This shaft carries a motor's torque through a robot's forearm to the last wrist axis, at up to 2,900 rpm with 9.4 N m rated and 23 N m peak, inside a hollow shaft that turns at its own speed. Measured back from the wrist's centre, it carries a mitre gear of 15 mm bore, F7, from 19 to 39 mm with 1 mm shims at both faces, and a ball bearing 15 x 32 x 9 from 40 to 49 mm. Caged needles for a 20 mm shaft run directly on it from 130 to 146 and from 1,021 to 1,037 mm, and a coupling hub of 20 mm bore grips it from 1,039 to 1,063 mm; gear and coupling have keyways, and 20 shafts are needed a year.

Needles run straight on the surface, so I start from hardened and ground 20 mm shafting and leave most of its 1,047 mm length as bought. Only the front 34 mm is turned and ground, to 15.01 mm, for a light press in the ball bearing. The shoulder there locates the bearing.

Speed matters more than strength. The long span between needles is 891 mm. With free ends it would whirl at about 3,000 rpm, too close to 2,900. The ball bearing and the front needles, some 90 mm apart, hold the front end's direction, and I estimate 4,400 rpm, to be tested.

Peak torque on the 12 mm left under the front key seat gives 16 x 23,000 / (π x 12³) = 68 MPa. The gear overhangs its bearing, so its teeth bend the shaft as well. At their mean radius of 19 mm they push with 23,000 / 19 = 1,210 N, 19 mm ahead of the seat's rear end, which gives 32 x 1,210 x 19 / (π x 12³) = 136 MPa. Together that makes √(136² + 3 x 68²) = 180 MPa, about half of the 350 MPa or so at which the shafting's soft core yields. As the shaft turns under that push, the bending reverses at every turn, so fatigue counts too. On the full 15 mm it is 32 x 1,210 x 19 / (π x 15³) = 69 MPa, and the key seat raises it some 2.5 times, to 173 MPa; the core bears about 250 MPa for any number of turns. The seats take a 5 mm key at the gear and a 6 mm key at the coupling. The shaft stands 4 mm out of the gear, with a groove for a circlip that holds gear and shims.

The part in build123d (millimetres):

```python
"""Twist shaft, along z from its end in the coupling; the wrist's centre lies at z = 1,062."""

from collections import namedtuple
from build123d import *

FOREARM_L = 1225
RING_TIGHT = 0.01
KEYS = {15: (5, 5, 3), 20: (6, 6, 3.5), 24: (8, 7, 4), 25: (8, 7, 4), 35: (10, 8, 5), 40: (12, 6, 3.9), 80: (10, 8, 5)}  # DIN 6885 keys by shaft: width, height, depth of seat; this shaft takes those for 15 and 20
Spur = namedtuple("Spur", "module teeth face")  # face: the span of z that the teeth cover
HAND_GEAR = Spur(2, 54, (2, 20))
Mitre = namedtuple("Mitre", "module teeth face bore bore_from hub_d hub_to step_d")  # z from the cones' apex
TWIST_MITRE = Mitre(2.5, 18, 10, 15, 19, 32, 37, 21)
MITRE_STEP = 2
SHIM = 1
BEARINGS = {"6002": (15, 32, 9), "6202": (15, 35, 11), "6816": (80, 100, 10), "6908": (40, 62, 12)}
NEEDLE = (20, 26, 16)
WHEEL_X = (192, 218)
COUPLING = (56, 118, 162, 186)
CARTRIDGE_Y = (40, 92)
mitre_back = lambda gear: gear.hub_to + MITRE_STEP + SHIM  # where its shim meets a bearing or a shoulder
SHAFT_END = 4  # how far a shaft stands out of its mitre gear, for a shim and a circlip
BEND_SHAFT_X, TWIST_SHAFT_X = (188, FOREARM_L - mitre_back(TWIST_MITRE)), (COUPLING[2] + 1, FOREARM_L - TWIST_MITRE.bore_from + SHAFT_END)
CROSS_SHAFT_Y = (TWIST_MITRE.bore_from - SHAFT_END, CARTRIDGE_Y[1] + HAND_GEAR.face[1] + 3)
CIRCLIPS = {15: (14.3, 1, 1.1), 25: (23.9, 1.2, 1.3), 40: (37.5, 1.75, 1.85)}  # DIN 471 by shaft: groove, thickness, groove's width
KEY_L = {15: 18, 20: 20, 25: 28, 40: 25}
X, Y, Z = Vector(1, 0, 0), Vector(0, 1, 0), Vector(0, 0, 1)
SIDES = {"+Z": Plane((0, 0, 0), X, Z), "-Z": Plane((0, 0, 0), X, -Z), "+Y": Plane((0, 0, 0), X, Y),
         "-Y": Plane((0, 0, 0), X, -Y), "+X": Plane((0, 0, 0), Z, X), "-X": Plane((0, 0, 0), Z, -X)}


def facing(side, point):
    """The place at a point whose z is the side's."""
    return Pos(point) * SIDES[side].location


def spun(points, side="+Z", centre=(0, 0, 0)):
    """A body of revolution about the side's axis from points (r, height)."""
    with BuildPart(mode=Mode.PRIVATE) as solid:
        with BuildSketch(Plane.XZ):
            with BuildLine():
                Polyline(*points, close=True)
            make_face()
        revolve(axis=Axis.Z)
    return facing(side, centre) * solid.part


def rod(d, start, end, side="+Z", centre=(0, 0, 0), bore=0):
    return spun([(bore / 2, start), (d / 2, start), (d / 2, end), (bore / 2, end)], side, centre)


Turned = namedtuple("Turned", "outside inside edge", defaults=[0.5])  # two lists of (diameter, z), each from z = 0 up


def steps(*spans):
    """A stepped profile from (diameter, from z, to z)."""
    return [point for d, z0, z1 in spans for point in ((d, z0), (d, z1))]


def contour(piece):
    """A turned piece's half section (r, z), anticlockwise, with its square outer corners chamfered."""
    points = [Vector(d / 2, z) for d, z in piece.outside + piece.inside[::-1]]
    points = [p for p, q in zip(points, points[1:] + points[:1]) if (p - q).length > 1e-6]
    out = []
    for a, p, b in zip(points[-1:] + points, points, points[1:] + points[:1]):
        u, v = (p - a).normalized(), (b - p).normalized()
        sharp = p.X > 0 and u.cross(v).Z > 0.99 and min((p - a).length, (b - p).length) > 2 * piece.edge
        out += [p - u * piece.edge, p + v * piece.edge] if sharp else [p]
    return [(p.X, p.Y) for p in out]


def key(d, z, length):
    """A round-ended key in the +x side of a shaft along z, or its seat."""
    width, height, seat = KEYS[d]
    with BuildPart(mode=Mode.PRIVATE) as solid:
        with BuildSketch(SIDES["+X"].offset(d / 2 - seat)):
            with Locations((z, 0)):
                SlotOverall(length, width)
        extrude(amount=height)
    return solid.part


BEND_SHAFT_L, TWIST_SHAFT_L, CROSS_SHAFT_L = (b - a for a, b in (BEND_SHAFT_X, TWIST_SHAFT_X, CROSS_SHAFT_Y))
NOSE_BEARING = BEND_SHAFT_L - BEARINGS["6002"][2]
twist_journal = TWIST_MITRE.bore + RING_TIGHT
TWIST_SHOULDER = BEND_SHAFT_X[0] + NOSE_BEARING - TWIST_SHAFT_X[0]
TWIST_SHAFT = Turned(steps((NEEDLE[0], 0, TWIST_SHOULDER), (twist_journal, TWIST_SHOULDER, TWIST_SHAFT_L)), steps((0, 0, TWIST_SHAFT_L)))
mitre_key = lambda gear: SHAFT_END + (gear.hub_to + MITRE_STEP - gear.bore_from) / 2  # from the end of its shaft
KEY_SEATS = {"bend": ((40, sum(WHEEL_X) / 2 - BEND_SHAFT_X[0]), (40, NOSE_BEARING - 1 - KEY_L[40] / 2)), "twist": ((20, 12), (15, TWIST_SHAFT_L - mitre_key(TWIST_MITRE))),
             "cross": ((15, mitre_key(TWIST_MITRE)), (15, CROSS_SHAFT_L - 13))}  # shaft, place
GROOVES = {"bend": (40, [WHEEL_X[0] - BEND_SHAFT_X[0] - CIRCLIPS[40][2]]), "twist": (15, [TWIST_SHAFT_L - SHAFT_END + SHIM]),
           "cross": (15, [SHAFT_END - SHIM - CIRCLIPS[15][2], CROSS_SHAFT_L - 3])}  # shaft, and where each circlip's groove starts


def circlip_groove(d, z):
    return rod(2 * d, z, z + CIRCLIPS[d][2], bore=CIRCLIPS[d][0])


shape = TWIST_SHAFT
name = "twist"

d, starts = GROOVES[name]
with BuildPart() as shaft:
    add(spun(contour(shape)))
    add([key(size, z, KEY_L[size]) for size, z in KEY_SEATS[name]], mode=Mode.SUBTRACT)
    add([circlip_groove(d, z) for z in starts], mode=Mode.SUBTRACT)

result = shaft.part
```
